Two small air cylinders swing a snow blade, one pushing while the other pulls, and both react on a single post that stands on the blade's carrier. From the underside of the carrier's lower plate, the two plates it can be fixed to lie at 0 to 4 mm and 44 to 48 mm; their holes will be cut to suit. A head plate for the cylinders' pivots sits on top of the post, with its underside at 143 mm. The cylinders' axes are at 161 mm and together load the post with up to 720 N sideways, in either direction, at each swing. No more than 10 mm is free below the lower plate. The post works in the open, in snow, and one is needed.

The post is a cantilever above the upper plate, and its root decides the size. The force acts 161 - 48 = 113 mm above that plate, so the moment is 720 × 0.113 = 81 N·m. A solid 20 mm bar has a section modulus of 785 mm³ and sees 104 MPa, less than half the yield of S235. A 16 mm bar would see about 200 MPa, too close for a load that reverses.

Round bar needs only two saw cuts, and it can be welded in at any rotation. It passes through both plates, so they hold it as a couple 44 mm apart and neither has to resist the tilt alone. It stands 6 mm out below the lower plate, which leaves room for a weld there. The total length is 149 mm.

The model, in CadQuery:

```python
"""Anchor post, standing on z = 0: its lower end, 6 mm below the underside of the carrier's lower plate.

The heights among the constants are from the ground, where that underside lies at 81.
"""

import cadquery as cq

TUBE = 25
BIG_TUBE = 40
RUNNER_Z = 105
BLADE_BAR_Z = (200, 292)
RAM_EYE = dict(bore=10, ball=19, ball_w=14, head=26, wide=10.5, reach=43, neck=15, flats=17, deep=20, nut=5)  # ISO 8139, M10 x 1.25
RAM_EYE_W = 16
EAR_T = 10
EAR_Z = BLADE_BAR_Z[0] + TUBE
RAM_Z = EAR_Z + EAR_T + RAM_EYE["ball_w"] / 2
ANCHOR_D = 20
ANCHOR_Z = (RUNNER_Z - BIG_TUBE / 2 - 10, RAM_Z - RAM_EYE_W / 2 - EAR_T)

post = cq.Workplane("XY").circle(ANCHOR_D / 2).extrude(ANCHOR_Z[1] - ANCHOR_Z[0])

result = post
```
